- Lies between four lead batteries and the steel tray that carries them in a barrow, and keeps them from wearing through the tray's paint.
- Tray floor: 336 x 275 inside, with 2 mm bend radii along its walls.
- Batteries: 39 kg together, in two pairs with a 20 mm gap between them for the posts; 328 x 267 overall, in the middle of the tray.
- Two 20 mm posts stand on the tray's floor, 45 either side of its centre, along the 275 direction.
- The machine shakes on cobbles; damp, ammonia and perhaps a trace of acid get in.
- 25 a year.

The batteries press with only 384 N / ((326 - 20) x 265 mm) = 4.7 kPa, so strength doesn't matter; lasting in damp, ammonia and dilute acid does. EPDM rubber does that. A 3 mm sheet is enough to part steel and plastic without letting the blocks rock.

The mat is 326 x 265, which is 5 short of each wall. It lies flat instead of climbing the tray's bend radii, and still supports the blocks to within 1 mm of their edges. Its corners are rounded by 6.

Two 21 mm holes drop over the posts, so the posts stand on steel and not on rubber that would creep under their screws. The outline is flat and the number small, so it is cut from sheet by laser, with no die.

The part in CadQuery (millimetres):

```python
"""Battery mat."""

import cadquery as cq

BATTERY = (77, 267, 170)
MAT_T = 3
PAD_FITTED = 4
POST_D = 20
POST_PITCH = 90
TRAY_IN = (4 * BATTERY[0] + POST_D + 2 * PAD_FITTED, BATTERY[1] + 2 * PAD_FITTED)

POSTS = [(0, -POST_PITCH / 2), (0, POST_PITCH / 2)]

mat = (
    cq.Workplane("XY")
    .box(TRAY_IN[0] - 10, TRAY_IN[1] - 10, MAT_T, centered=(True, True, False))
    .edges("|Z")
    .fillet(6)
    .faces(">Z")
    .workplane(origin=(0, 0, 0))
    .pushPoints(POSTS)
    .hole(POST_D + 1)
)

result = mat
```
